A flat air filter lies on top of two fuel cell stacks inside a drone's belly. It is changed from behind, through a small hatch, by someone who can hardly see it. This part guides it and keeps it down. x runs aft from the front stack's centre, y across, z up from the stacks' top.

- Stack tops: x = -60 to 184, y = ±125. M3 threads, 8 mm deep, at x = -40 and 164, y = ±120.
- Air channels reach out to y = ±110 and must stay open.
- Filter frame: 1.5 mm thick, edges at y = ±115, front edge at x = -54 when home. It slides in from the rear.
- The foam on the frame is 6 mm thick and ends at y = ±111.6.
- The frame must not rattle much or jam on dust.
- 40 a year.

The frame needs a lipped groove on each side, a stop in front and an easy way in. Printed in PA12, all of that is one U-shaped piece 3.6 mm high, and the two rails cannot be fitted out of line.

Each groove is 1.9 mm high for the 1.5 mm frame and leaves 0.4 mm at the side: loose enough for dust. The lip above is 1.7 mm thick. It ends at y = 112, so it covers 3 mm of the frame and stays 0.4 mm clear of the foam. It also stays outside the air channels.

The front bar stops the frame at x = -54.4.

For blind loading, the lips begin 24 mm in from the rear end. The frame is first laid on the stacks, and the side walls, flared by 4 mm over the last 12, centre it. The groove's roof then drops from 2.8 to 1.9 mm over 6 mm. Four 3.4 mm holes take M3 screws into the stacks.

CAD program (build123d, mm):

```python
"""Filter rails. Two lipped rails with flared mouths, and the stop that joins them."""

from build123d import *

CLEAR = {3: 3.4, 4: 4.5, 5: 5.5, 6: 6.6, 8: 9}  # ISO 273 medium
STACK = (120, 250, 98)
STACK_X = (0, 124)
AIR_FACE = (92, 110)
FILTER_FRAME = 1.5
FILTER_RIM = 4
FILTER_HALF = 115
RAIL_HEIGHT, RAIL_PLAY, RAIL_LIP, RAIL_MOUTH, RAIL_SCREWS = 3.6, 0.4, 3, (12, 4), [(-40, -120), (-40, 120)]
STANDING = (Align.CENTER, Align.CENTER, Align.MIN)


def outline(points, plane=Plane.XY, radius=0):
    """A polygon with rounded corners; a third number gives a corner a radius of its own."""
    radii = [p[2] if len(p) > 2 else radius for p in points]
    with BuildSketch(plane) as sketch:
        Polygon(*[p[:2] for p in points], align=None)
        for size in sorted(set(radii) - {0}):
            corners = sketch.vertices()
            fillet([corners.sort_by_distance((*p[:2], 0))[0] for p, r in zip(points, radii) if r == size], size)
    return sketch.sketch


def mirrored(half):
    """A whole outline, or a whole set of holes, from the half with y > 0."""
    return list(half) + [(p[0], -p[1], *p[2:]) for p in half[::-1]]


def boss(d, start, end, spots=((0, 0),), plane=Plane.XY, mode=Mode.ADD):
    with Locations(*[plane.location * Pos(u, v, min(start, end)) for u, v in spots]):
        Cylinder(d / 2, abs(end - start), align=STANDING, mode=mode)


def hole(d, start, end, spots=((0, 0),), plane=Plane.XY):
    boss(d, start, end, spots, plane, Mode.SUBTRACT)


def filter_ends():
    return STACK_X[0] - AIR_FACE[0] / 2 - 2 * FILTER_RIM, STACK_X[1] + STACK[0] / 2


(front, rear), (run, flare), way, slot = filter_ends(), RAIL_MOUTH, FILTER_HALF + RAIL_PLAY, FILTER_FRAME + RAIL_PLAY
stop, lips = front - RAIL_PLAY, rear - 2 * run
with BuildPart() as rails:
    extrude(outline(mirrored([(x, STACK[1] / 2 - 0.5) for x in (STACK_X[0] - STACK[0] / 2, rear)]), radius=2), RAIL_HEIGHT)
    extrude(outline(mirrored([(stop, FILTER_HALF - RAIL_LIP), (lips, FILTER_HALF - RAIL_LIP), (lips, way), (rear - run, way), (rear, way + flare)])), RAIL_HEIGHT, mode=Mode.SUBTRACT)
    extrude(outline([(stop, 0), (lips, 0), (lips, RAIL_HEIGHT - 0.8), (lips - 6, slot), (stop, slot)], Plane.XZ), way, both=True, mode=Mode.SUBTRACT)
    hole(CLEAR[3], 0, RAIL_HEIGHT, [(x + turn * u, v) for x, turn in zip(STACK_X, (1, -1)) for u, v in RAIL_SCREWS])

result = rails.part
```
